- Ties a trumpet's leadpipe to its valve casings, at two of the three casings.
- The casing is upright and 20.2 mm outside. The pipe is level and 12.4 mm outside. Their axes cross at right angles, 20 mm apart.
- Measured from the pipe's axis, a wider collar begins on the casing 6.5 mm up.
- Measured along the pipe from the casing's axis, a raised band begins 6 mm forward at the tighter of the two places.
- A finger hook on the pipe can pull it lengthwise with 50 N.
- Casing and pipe are finished parts, so the joint must not need red heat.
- Sweat; finished black.
- 40 a year.

Only 3.7 mm separates the two tubes, too little for a bent rod or a turned post with feet. A solid block fills the space and gives large faces for soft solder. It is sawn from C360 bar and hollowed at both ends, with a 6.23 mm radius for the pipe and 10.1 mm for the casing.

The block is 10 mm high, so its top stays 1.5 mm under the casing's collar. It is 11 mm long, which leaves 0.5 mm to the band on the pipe. The cradle holds the pipe over about 107° of its round.

A 50 N pull at the pipe's axis acts 9.9 mm from the casing's surface. On a joint 11 mm long and 10 mm high that gives about 495 / 202 = 2.5 MPa, low enough for soft solder.

The part in OpenSCAD (millimetres):

```openscad
// Leadpipe brace. A block between a tube along x through the origin and a baluster (the upper part of a valve casing), hollowed to both.

$fn = 96;

SIDE_Y = 20;  // from the leadpipe's axis to the casing's
BALUSTER_D = 20.2;
SHELL_D = 12.4;
BRACE_W = 10;
BRACE_L = 11;

r = SHELL_D / 2 + 0.03;  // radius of the cradle: the pipe's and 0.03 mm for solder

module leadpipe() {
    rotate([0, 90, 0])
        cylinder(h = 2 * BRACE_L, r = r, center = true);
}

module baluster() {
    translate([0, SIDE_Y, 0])
        cylinder(h = 2 * BRACE_W, d = BALUSTER_D, center = true);
}

module brace() {
    difference() {
        translate([-BRACE_L / 2, 0, -BRACE_W / 2])
            cube([BRACE_L, SIDE_Y, BRACE_W]);
        leadpipe();
        baluster();
    }
}

brace();
```
